- Carries a small plastic energy chain with hoses inside a crossbeam, above a moving arm.
- Datum: the front face of the crossbeam's rear wall, the crossbeam's underside and its mid-length.
- Wall: top at 165, M6 threads at a height of 156, at -820, 250 and 1320 along it.
- Chain: 27 wide, its middle 114 from the wall and its lower run at a height of 180. It is fixed by one M5 screw at 272, 93 from the wall. Over the full travel it can lie anywhere from -1055 to 1530.
- The arm passes below. It comes within 19 of the wall, and its top is at 173. A post on it passes upward 156 from the wall.
- Hoses come up within 20 of the wall, between 430 and 560, and are tied down near 340.
- Speed 667 mm/s; the chain's upper run sags and glides.
- 100 a year.

The tray can only hang from the wall, since the arm sweeps everything below it. It is one bent strip of 3 mm galvanised sheet, 2620 long, so the chain has a floor under it at every position. Zinc needs no paint, which a gliding chain would wear off.

A 40 flange goes down the wall. The floor's top lies at 180 and its underside at 177, 4 above the arm. The front edge turns up by 22. This lip keeps the chain on the tray and stiffens the free edge, and it ends 13 short of the passing post.

Three M6 screws hold the flange. Their slots are 10 x 6.6, long way along the tray, because the holes lie 1070 apart in a long bent part.

A notch 170 long, cut 24 into the floor and through the flange, lets the hoses up. Two 7 mm holes take their cable tie, and an M5 thread holds the chain's end.

From about 465 to the chain's fixed end at 282 the hoses lie on the floor in the chain's path, up to 11 high. Bare, they and their tie would have the upper run gliding over them, so they need a bridge. It is a piece of its own, because it can only go on once the hoses are tied. Two 4.5 mm holes in the lip, at 310 and 455 and 7 above the floor, take its M4 x 6 button screws from outside. The heads are 2.2 high and stay 10.8 clear of the passing post.

The bridge is asked of the crossbeam's designer, and the chain mustn't run without it. It is of 3 mm galvanised sheet, from 285 to 540, and reaches 45 in from the lip. Its side to the wall stays open for the hoses, which must all be under it before 480. Up to there its top lies 17 above the floor, level with the chain's lower run, which leaves 14 for the hoses. A flange with two M4 threads goes down inside the lip and ends 3 above the floor, clear of the tray's bend. Holes and threads lie close to the bends, so both pieces are drilled after bending. From 480 the bridge slopes down to the floor at 540, and both its ends are bevelled so that the chain doesn't catch either way.

CAD program (build123d, mm):

```python
"""Chain tray. The origin is the crossbeam's lower front edge at mid-length; x runs back to the wall's front face at 309, y along the crossbeam, z up."""

import math
from build123d import *

CUT = Mode.SUBTRACT
HERE = Location()
Y = Vector(0, 1, 0)
Z = Vector(0, 0, 1)
FACING = {"+Z": HERE, "-Z": Rot(180, 0, 0), "+X": Rot(0, 90, 0), "-X": Rot(0, -90, 0), "+Y": Rot(-90, 0, 0), "-Y": Rot(90, 0, 0)}


class Screws:
    """A pattern of like screws. Each seat lies under a head, its z pointing out of the work."""
    def __init__(self, kind, d, length, seats):
        self.kind, self.d, self.length, self.seats = kind, d, length, seats


def screws(d, length, facing, points, kind="Cap screw"):
    return Screws(kind, d, length, [Pos(*p) * FACING[facing] for p in points])


def grid(xs, ys, zs):
    return [(x, y, z) for x in xs for y in ys for z in zs]


def pair(pitch, middle=0):
    return middle - pitch / 2, middle + pitch / 2


def lying(at, along, up):
    """The place where a bundle or a unit lies on a face."""
    return Location(Plane(at, along, up))


PITCH = {4: 0.7, 5: 0.8, 6: 1, 8: 1.25, 10: 1.5, 12: 1.75, 16: 2, 20: 2.5, 36: 4}
CLEAR = {4: 4.5, 5: 5.5, 6: 6.6, 8: 9, 10: 11, 12: 13.5, 16: 17.5}
SHEET = 2
SILL_PLATE_Z = (630, 660)
BEAM = Pos(1205, 0, 915)  # the crossbeam's lower front edge
BEAM_W = 319
FLOOR_T = 16
BEAM_BACK = BEAM_W - SHEET
WALL_T = 8
ARM_Z = 153


class Feed:
    """A ball screw drive. z runs along the screw from its driven shoulder, y is up."""
    def __init__(self, at, thread_l, nut_z, floor, motor, motor_z, plugs, coupling, housing_top):
        self.at, self.thread_l, self.nut_z, self.floor = at, thread_l, nut_z, floor
        self.motor, self.motor_z, self.plugs, self.coupling, self.housing_top = motor, motor_z, plugs, coupling, housing_top


Y_SCREW_X, Y_SCREW_Z, X_SCREW = 2240, 765, (228, -1040, 85)
FEED = {"Y": Feed(Location(Plane((Y_SCREW_X, 0, Y_SCREW_Z), (0, -1, 0), (-1, 0, 0))), 1500, 580, Y_SCREW_Z - SILL_PLATE_Z[1], 180, -217, 90, (81, 95, 36), 94),
        "X": Feed(BEAM * Location(Plane(X_SCREW, (-1, 0, 0), (0, 1, 0))), 2680, 62, X_SCREW[2] - FLOOR_T, 130, -196, 0, (66, 83, 31), ARM_Z - X_SCREW[2])}
HOUSING_L = 80
ARM_Y = X_SCREW[1] + FEED["X"].nut_z + HOUSING_L / 2


class Chain:
    """An energy chain: the foot of its bend (x points to the bend), its outside and inside, and how far its ends lie from the bend."""
    def __init__(self, at, outside, inside, radius, pitch, moving, fixed):
        self.at, self.outside, self.inside, self.radius = at, outside, inside, radius
        self.pitch, self.moving, self.fixed = pitch, moving, fixed


TIE_HOLE_D = 7
TIE_PITCH = 22
TRAY_X, TRAY_Y, TRAY_Z, TRAY_T = (166, BEAM_BACK - WALL_T), (-1060, 1560), 180, 3  # the chain's upper run glides on it over the whole travel
TRAY_NOTCH = (285, BEAM_W, 405, 575, 10)  # the hoses come up here
CHAINS = {"Y": Chain(Pos(3066, 444, 736), (91, 50), (75, 35), 100, 56, 986, 466),
          "X": Chain(BEAM * Pos(195, ARM_Y - 80, TRAY_Z) * Rot(0, 0, -90), (27, 17), (20, 12), 28, 20, 30, 1300)}
CHAIN_SCREWS = {"Y": screws(6, 16, "+Z", grid(pair(18, 50 - CHAINS["Y"].fixed), [28], [7.5])), "X": screws(5, 6, "+Z", [(10 - CHAINS["X"].fixed, 21, 2.5)], "Button screw")}
TRAY_SCREWS = screws(6, 10, "-X", grid([TRAY_X[1] - TRAY_T], (-820, 250, 1320), [156]))
TRAY_SLOT_L = 10  # along the tray
BRIDGE_SCREWS = screws(4, 6, "-X", grid([TRAY_X[0]], (310, 455), [TRAY_Z + 7]), "Button screw")  # they hold the bridge over the hoses
TRAY_TIE = lying((195, 340, TRAY_Z), Y, Z)


def sketch_plane(axis, at):
    return {"X": Plane.YZ.offset(at), "Y": Plane.XZ.offset(-at), "Z": Plane.XY.offset(at)}[axis]


def push(face, axis, start, end, mode=Mode.ADD, at=HERE):
    extrude((sketch_plane(axis, start) * face).moved(at), end - start, {"X": Axis.X, "Y": Axis.Y, "Z": Axis.Z}[axis].located(at).direction, mode=mode)


def corner(a, b, c):
    """Unit ways into and out of the corner b, and the angle by which the path turns left there."""
    u, v = (Vector(b[:2]) - Vector(a[:2])).normalized(), (Vector(c[:2]) - Vector(b[:2])).normalized()
    return u, v, math.atan2(u.cross(v).Z, u.dot(v))


def outline(points):
    """The face within points (u, v) or (u, v, corner radius)."""
    runs = []
    for a, b, c in zip(points[-1:] + points[:-1], points, points[1:] + points[:1]):
        p, radius = Vector(b[:2]), b[2] if len(b) > 2 else 0
        u, v, turn = corner(a, b, c)
        leg = radius * math.tan(abs(turn) / 2)
        runs.append([p - u * leg, p + (v - u).normalized() * (radius / math.cos(turn / 2) - radius), p + v * leg] if radius else [p])
    arcs = [Edge.make_three_point_arc(*run) for run in runs if len(run) == 3]
    lines = [Edge.make_line(a[-1], b[0]) for a, b in zip(runs, runs[1:] + runs[:1]) if (a[-1] - b[0]).length > 1e-6]
    return Face(Wire(arcs + lines))


def rect(u0, u1, v0, v1, radius=0):
    return [(u0, v0, radius), (u1, v0, radius), (u1, v1, radius), (u0, v1, radius)]


def prism(axis, points, start, end, mode=Mode.ADD, at=HERE):
    """Extrudes an outline along an axis. Its points are (y, z) for X, (x, z) for Y and (x, y) for Z."""
    push(outline(points), axis, start, end, mode, at)


def bores(places, d, start, end, mode=CUT):
    """Holes along the z of each place."""
    add([Solid.make_cylinder(d / 2, end - start, Plane.XY.offset(start)).moved(at) for at in places], mode=mode)


def tie_holes(places, depth, pitch=TIE_PITCH):
    """Two holes for a cable tie, one to each side of the bundle."""
    bores([at * Pos(0, y) for at in places for y in pair(pitch)], TIE_HOLE_D, -depth, 1)


def offset_path(path, t):
    """The open path moved t to its left."""
    left = lambda u: Vector(-u.Y, u.X)
    first, last = ((Vector(b) - Vector(a)).normalized() for a, b in (path[:2], path[-2:]))
    bends = [Vector(b) + (left(u) + left(v)).normalized() * (t / math.cos(angle / 2)) for a, b, c in zip(path, path[1:], path[2:]) for u, v, angle in [corner(a, b, c)]]
    return [(p.X, p.Y) for p in (Vector(path[0]) + left(first) * t, *bends, Vector(path[-1]) + left(last) * t)]


def fold(axis, path, t, start, end, radius=None, at=HERE):
    """Sheet bent along a path, which is its right-hand face. The inside radius is t unless given."""
    radius = radius or t
    lefts = [corner(*three)[2] > 0 for three in zip(path, path[1:], path[2:])]
    near = [0, *(radius + t * left for left in lefts), 0]
    far = [0, *(radius + t * (not left) for left in lefts), 0]
    prism(axis, [(*p, r) for p, r in zip(path, near)] + [(*p, r) for p, r in zip(offset_path(path, t), far)][::-1], start, end, at=at)


def seats(pattern, places):
    return [at * seat for at in places or [HERE] for seat in pattern.seats]


def tap(pattern, *places):
    """Tapped holes for a screw pattern at each place, three pitches deeper than the screws reach."""
    bores(seats(pattern, places), pattern.d, -pattern.length - 3 * PITCH[pattern.d], 0)


def within(frame, at):
    """The place at, as seen from frame."""
    return frame.inverse() * at


(lip, wall), slot_w = TRAY_X, CLEAR[TRAY_SCREWS.d]
with BuildPart() as part:
    fold("Y", [(wall, TRAY_Z - 40), (wall, TRAY_Z), (lip + TRAY_T, TRAY_Z), (lip + TRAY_T, TRAY_Z + 22)], TRAY_T, *TRAY_Y)
    prism("Z", rect(*TRAY_NOTCH), 0, TRAY_Z, CUT)
    for _, y, z in (seat.position for seat in TRAY_SCREWS.seats):
        prism("X", rect(*pair(TRAY_SLOT_L, y), *pair(slot_w, z), slot_w / 2), wall - TRAY_T, wall, CUT)
    tie_holes([TRAY_TIE], TRAY_T)
    tap(CHAIN_SCREWS["X"], within(BEAM, CHAINS["X"].at))
    bores(BRIDGE_SCREWS.seats, CLEAR[BRIDGE_SCREWS.d], -BRIDGE_SCREWS.length, 0)  # drilled after bending

result = part.part
```
